- Backbone of an instrument tower that is wound up and down 70 mm. Datum: x from the mid-plane, h above the floor pan, d behind the moulded front wall.
- Sides, x ±106: guides, M4 at d 21, h 55.5 and 111.5, 3 mm pins at h 44.5 and 122.5; arms, M4 at d 10.5 and 32.5, h 191.5, pins at d 21, h 188.5 and 248.
- Motor left, bearing block right: axis d 21, h 232.5; pilot 22, M3 on 26 square.
- Right side: 10 mm shaft bush, d 19, h 27.5.
- Front plane (x,h): gear bracket M4 (-92,47.5) (-50,47.5) (-50,22.5); front wall M3 (±95,156.5) (-95,198.5) (-25,198.5) (45,198.5). Circuit board and mains tray mount behind it: board M3 (±80,200.5) (80,126.5) (24,126.5) (-80,138.5); tray and its hood M3 (-35,110.5) (45,52.5) (12,50.2) (12,110.5); 8 mm holes for the heads of the power supply's screws (-29.5,80) (25.5,80); protective earth, M4 stud (44,109.5).
- Rear cover: d 46.5, M3 at x ±97.5, h 33.5, 138.5, 243.5.
- Pan rim: 16.5 high. Lower stop: the pan's floor.
- Tower 45 N; 490 N through the gear bracket at a stop.
- 1,500 a year.

Everything bolts to a front plane, two sides and a rear plane, so one folded channel with inturned lips gives all the faces. I use 1.5 mm galvanised DX51D, laser-cut flat with its holes and bent four times. The lips run in from x 106 to 92; they carry the rear cover and stiffen the open side.

The channel starts at h 17.5, 1 mm over the pan's rim. From each side a tongue 25 mm wide goes on down to the floor as the lower stop. The gear bracket sits well to the left, so I let the left tongue take the whole 490 N and the tower's weight. Its lower corners are rounded by 2 mm, so it stands on 21 mm: 535 / (21 × 1.5) = 17 MPa.

Sheet this thin holds no useful thread, so guides, arms and covers get holes for clinch nuts. Pin holes beside the M4 holes set guides and arms square, which clearance holes can't do. Motor and bearing block use the same pattern in both sides.

CAD program (CadQuery, mm):

```python
"""Chassis. z is up and y runs to the rear; the brief's h 0 is at z 166.5 and its d 0 at y 118.5."""

import cadquery as cq

SIDES = (-1, 1)
WALL = 2.5
SHEET = 1.5  # folded steel; every inside bend radius is one thickness
CLEAR = {2: 2.4, 2.2: 2.6, 2.5: 2.9, 2.9: 3.4, 3: 3.4, 4: 4.5}  # clearance holes
CLINCH_HOLE, STANDOFF_HOLE, STUD_HOLE = 5.4, 4.2, 4  # self-clinching M4 nut, M3 standoff or nut, M4 stud
STAND_T = 2
POST_H = 150
SHELF_T = 3
SHELF_Z = STAND_T + POST_H
FOOT_H = 10
BASE_Z = SHELF_Z + SHELF_T + FOOT_H
FLOOR_Z = BASE_Z + SHEET
REAR = 166
BASE_TOP = 183
RECESS_Y = 116
PANEL_SCREWS = [(s * 95, 323) for s in SIDES]  # for the moulded front wall, lower row
PANEL_CLAMPS = [(x, 365) for x in (-95, -25, 45)]  # for the moulded front wall, upper row
LIFT_Y = 137.5
LIFT_Z = 194
JACK_X = -79
GEAR_HUB = 24
PIN_D = 3
NUT_SHOULDER = (17.5, 16)
BRACKET_T = 8
BRACKET_LEG, BRACKET_TOP = GEAR_HUB + 1 + BRACKET_T, NUT_SHOULDER[1] + BRACKET_T
BRACKET_SCREWS = [(-13, BRACKET_TOP - BRACKET_T / 2), (BRACKET_LEG - BRACKET_T / 2, BRACKET_TOP - BRACKET_T / 2), (BRACKET_LEG - BRACKET_T / 2, -5)]
SHAFT_BUSH_HOLE = 10
GUIDE_Z = (205, 295)
GUIDE_SCREW_Y = 139.5
GUIDE_SCREW_PITCH = 56
GUIDE_PIN_PITCH = 78
CHASSIS_X, CHASSIS_Y, CHASSIS_TOP, CHASSIS_LIP = 106, (RECESS_Y + WALL, REAR - 1), 420, 92
SUPPLY_AT = (-2, 246.5)
SUPPLY_SCREWS = 55
EARTH_AT = (44, 276)
TRAY_SCREWS = [(-35, 277), (45, 219)]
HOOD_SCREWS = [(12, 216.7), (12, 277)]
SUPPLY_HOLES = [(x, SUPPLY_AT[1]) for x in (SUPPLY_AT[0] - SUPPLY_SCREWS / 2, SUPPLY_AT[0] + SUPPLY_SCREWS / 2)]
BOARD_Z = 330
BOARD_HOLES = [(-80, -37), (-80, 37), (80, -25), (80, 37), (-24, -37)]  # from the circuit board's middle, seen from the rear
BOARD_SCREWS = [(-u, BOARD_Z + v) for u, v in BOARD_HOLES]
COVER_SCREWS = [(s * 97.5, z) for s in SIDES for z in (200, 305, 410)]
DRIVE_Y = 139.5
BELT_Z = 399
ARM_SCREWS, ARM_PINS = [(y, 358) for y in (129, 151)], [(DRIVE_Y, z) for z in (355, 414.5)]
MOTOR_Y = (35, 34, 26, 3, 4, 22)
MOTOR_PILOT = 22


def both(half, middle=0):
    return middle - half, middle + half


def grid(pitch_u, pitch_v, u=0, v=0):
    return [(a, b) for a in both(pitch_u / 2, u) for b in both(pitch_v / 2, v)]


def holes(axis, centres, d, span):
    """Cutters along x, at (y, z), or along y, at (x, z)."""
    low, high = span
    if axis == "x":
        plane = cq.Workplane("YZ", origin=(low, 0, 0))
    else:
        plane = cq.Workplane("XZ", origin=(0, high, 0))
    return plane.pushPoints(centres).circle(d / 2).extrude(high - low)


GUIDE_SCREWS, GUIDE_PINS = [[(GUIDE_SCREW_Y, z) for z in both(pitch / 2, sum(GUIDE_Z) / 2)] for pitch in (GUIDE_SCREW_PITCH, GUIDE_PIN_PITCH)]
WEB_SCREWS = [(JACK_X + x, LIFT_Z + z) for x, z in BRACKET_SCREWS]

web, lips, sides = (CHASSIS_Y[0], CHASSIS_Y[0] + SHEET), (CHASSIS_Y[1] - SHEET, CHASSIS_Y[1]), both(CHASSIS_X)
bottom = BASE_TOP + 1
height = CHASSIS_TOP - bottom
low = (True, False, False)

# folded channel, open at the rear between its lips
inside = (
    cq.Workplane("XY", origin=(0, web[1], bottom))
    .box(2 * (CHASSIS_X - SHEET), lips[0] - web[1], height, centered=low)
    .edges("|Z")
    .fillet(SHEET)
)
opening = cq.Workplane("XY", origin=(0, lips[0], bottom)).box(2 * CHASSIS_LIP, SHEET, height, centered=low)
chassis = (
    cq.Workplane("XY", origin=(0, CHASSIS_Y[0], bottom))
    .box(2 * CHASSIS_X, CHASSIS_Y[1] - CHASSIS_Y[0], height, centered=low)
    .edges("|Z")
    .fillet(2 * SHEET)
    .cut(inside)
    .cut(opening)
)

for s in SIDES:
    stop = (
        cq.Workplane("XY", origin=(s * (CHASSIS_X - SHEET / 2), LIFT_Y - 10, FLOOR_Z))
        .box(SHEET, 25, LIFT_Z - FLOOR_Z, centered=low)
        .edges("|X and <Z")
        .fillet(2)
    )
    chassis = chassis.union(stop)  # lower stop

chassis = (
    chassis
    .cut(holes("y", WEB_SCREWS, CLEAR[4], web))
    .cut(holes("y", PANEL_SCREWS + PANEL_CLAMPS + BOARD_SCREWS + TRAY_SCREWS + HOOD_SCREWS, STANDOFF_HOLE, web))
    .cut(holes("y", SUPPLY_HOLES, 8, web))  # for the heads of the supply's screws
    .cut(holes("y", [EARTH_AT], STUD_HOLE, web))
    .cut(holes("y", COVER_SCREWS, STANDOFF_HOLE, lips))
    .cut(holes("x", [(LIFT_Y, LIFT_Z)], SHAFT_BUSH_HOLE, (0, CHASSIS_X)))
    .cut(holes("x", ARM_SCREWS + GUIDE_SCREWS, CLINCH_HOLE, sides))
    .cut(holes("x", ARM_PINS + GUIDE_PINS, PIN_D, sides))
    .cut(holes("x", [(DRIVE_Y, BELT_Z)], MOTOR_PILOT + 0.2, sides))
    .cut(holes("x", grid(MOTOR_Y[2], MOTOR_Y[2], DRIVE_Y, BELT_Z), CLEAR[3], sides))
)

result = chassis
```
